- Connects the earth terminal of a feed unit to its galvanised steel casing; 30,000 a year.
- Datum: the M4 earth screw's axis and the casing's flat inner wall.
- The screw, with a nut and a 9 mm conical washer, clamps the strap to the wall. A plastic boss behind the strap reaches 6 mm either side of the screw.
- During assembly the casing slides over the strap towards the terminal end, with its edge close to the strap's face.
- From 52 mm behind the screw the strap runs in a 2.2 x 6.2 mm slot, centred 10.7 mm in from the wall.
- Its end rests in a seat between 78 and 80 mm behind the screw. The terminal cage there is 6.6 mm wide inside.
- Must carry the fault current, 6 kA, until the breaker upstream opens. The live bars' section is 12 mm².

The earth path should be no thinner than the live ones, so the strap is 2 x 6 mm copper, 12 mm². It is tinned because it lies on zinc.

Round the screw it widens to a 12 mm eye with a 4.5 mm hole. That leaves 2 × 7.5, or 15 mm², beside the hole, so the hole is not the weak point.

The casing's edge would catch on a square end. A 4 mm toe, bent 15 degrees away from the wall, stands back by 1 mm and leads the casing on.

Behind the eye, a 45 degree joggle starts 14 mm from the screw, clear of the boss, and brings the tail 9.7 mm inwards to line up with the slot. The tail ends 79.5 mm behind the screw, inside its seat. The strap is pierced, blanked and bent from strip, with every inside bend radius equal to the thickness.

The part in FreeCAD (millimetres):

```python
"""Earth strap.

The origin is on the earth screw's axis, halfway through the eye's thickness:
the casing's inner wall is at y = -1, and the tail runs towards +X.
"""

import math

import FreeCAD as App
import Part
from FreeCAD import Vector

PLAY = 0.2
SLEEVE = 45.5
SHEET = 0.8
BORE = SLEEVE - 2 * SHEET
EARTH_X, EARTH_HOLE = 86, 4.5
BAR_T = 2
POLE_PITCH = 7.5
OUTER_Y = 1.5 * POLE_PITCH
BAR_W = 6
FLOAT = 0.3
STRAP_JOGGLE_X = 100
JOGGLE_ANGLE = 45
EYE_D, TOE_L, TOE_ANGLE = 12, 4, 15  # the strap's toe leads the sleeve over its eye
STRAP_Y, TOE_ROOT = (BORE - BAR_T) / 2, EYE_D / 2 + 1
BULKHEAD_X = 145
COLLAR_L = 4.5
CAGE_L = 10
CAGE_T = 2
GUARD_KNEE = 1.3
GUARD_LEG = 2.9
GUARD_ANGLE = 45
GUARD_L = (GUARD_KNEE + GUARD_LEG * math.cos(math.radians(GUARD_ANGLE))
           + CAGE_T / 2 * math.sin(math.radians(GUARD_ANGLE)))
TAIL_SEAT = 2
POCKET_L = COLLAR_L + CAGE_L + GUARD_L + 2 * PLAY
TAIL_END = BULKHEAD_X + POCKET_L + TAIL_SEAT - FLOAT - PLAY


def straights(legs, t):
    """The flat length of each leg. A leg is (length between mid-line corners, turn after it, inside radius)."""
    setbacks = [(r + t / 2) * math.tan(math.radians(min(abs(turn), 90) / 2)) for _, turn, r in legs]
    return [leg[0] - before - after for leg, before, after in zip(legs, [0] + setbacks, setbacks)]


def folded(start, heading, legs, t):
    """The section of a strip that is bent along its legs."""
    left, right = [], []
    at, way = start, heading
    for flat, (_, turn, r) in zip(straights(legs, t), legs):
        normal = Vector(-way.y, way.x, 0)
        end = at + way * flat
        for edges, side in ((left, normal * (t / 2)), (right, normal * (-t / 2))):
            edges.append(Part.LineSegment(at + side, end + side).toShape())
        if turn:
            centre = end + normal * math.copysign(r + t / 2, turn)
            half_turn = App.Rotation(Vector(0, 0, 1), turn / 2)
            full_turn = App.Rotation(Vector(0, 0, 1), turn)
            for edges, side in ((left, normal * (t / 2)), (right, normal * (-t / 2))):
                spoke = end + side - centre
                edges.append(Part.Arc(centre + spoke,
                                      centre + half_turn.multVec(spoke),
                                      centre + full_turn.multVec(spoke)).toShape())
            end = centre + full_turn.multVec(end - centre)
            way = full_turn.multVec(way)
        at = end
    first = Vector(-heading.y, heading.x, 0) * (t / 2)
    last = Vector(-way.y, way.x, 0) * (t / 2)
    tail = Part.LineSegment(at + last, at - last).toShape()
    toe = Part.LineSegment(start - first, start + first).toShape()
    return Part.Face(Part.Wire(left + [tail] + right[::-1] + [toe]))


def strap_outline():
    """Corners (x, z, radius) about the earth screw."""
    eye = EYE_D / 2
    upper = [(TAIL_END - EARTH_X, BAR_W / 2, 0.5), (eye + 3, BAR_W / 2, 2), (eye, eye, 2), (-TOE_ROOT - TOE_L, eye, 0.5)]
    return upper + [(x, -z, r) for x, z, r in upper[::-1]]


def rounded(corners):
    """The face in the XZ plane with these corners (x, z, radius)."""
    points = [Vector(x, 0, z) for x, z, _ in corners]
    arcs = []
    for i, (_, _, r) in enumerate(corners):
        corner = points[i]
        back = (points[i - 1] - corner).normalize()
        ahead = (points[(i + 1) % len(points)] - corner).normalize()
        half = back.getAngle(ahead) / 2
        setback = r / math.tan(half)
        middle = corner + (back + ahead).normalize() * (r / math.sin(half) - r)
        arcs.append((corner + back * setback, middle, corner + ahead * setback))
    edges = []
    for i, arc in enumerate(arcs):
        edges.append(Part.LineSegment(arcs[i - 1][2], arc[0]).toShape())
        edges.append(Part.Arc(*arc).toShape())
    return Part.Face(Part.Wire(edges))


def joggle_legs(start, knee, step):
    slope = step / math.sin(math.radians(JOGGLE_ANGLE))
    rest = TAIL_END - knee - slope * math.cos(math.radians(JOGGLE_ANGLE))
    return [(knee - start, JOGGLE_ANGLE, BAR_T), (slope, -JOGGLE_ANGLE, BAR_T), (rest, 0, 0)]


STRAP_LEGS = [(TOE_L, TOE_ANGLE, BAR_T), *joggle_legs(EARTH_X - TOE_ROOT, STRAP_JOGGLE_X, STRAP_Y - OUTER_Y)]


def copper_bar(corners, legs, start, heading):
    """A strip on edge: its outline seen from the side, its bends seen from above."""
    outline = rounded(corners).translated(Vector(0, -SLEEVE, 0))
    strip = folded(start, heading, legs, BAR_T).translated(Vector(0, 0, -SLEEVE))
    return outline.extrude(Vector(0, 2 * SLEEVE, 0)).common(strip.extrude(Vector(0, 0, 2 * SLEEVE)))


heading = Vector(math.cos(math.radians(TOE_ANGLE)), -math.sin(math.radians(TOE_ANGLE)), 0)
strap = copper_bar(strap_outline(), STRAP_LEGS, Vector(-TOE_ROOT, 0, 0) - heading * TOE_L, heading)
hole = Part.makeCylinder(EARTH_HOLE / 2, 2 * SLEEVE, Vector(0, -SLEEVE, 0), Vector(0, 1, 0))

result = strap.cut(hole)
Part.show(result)
```
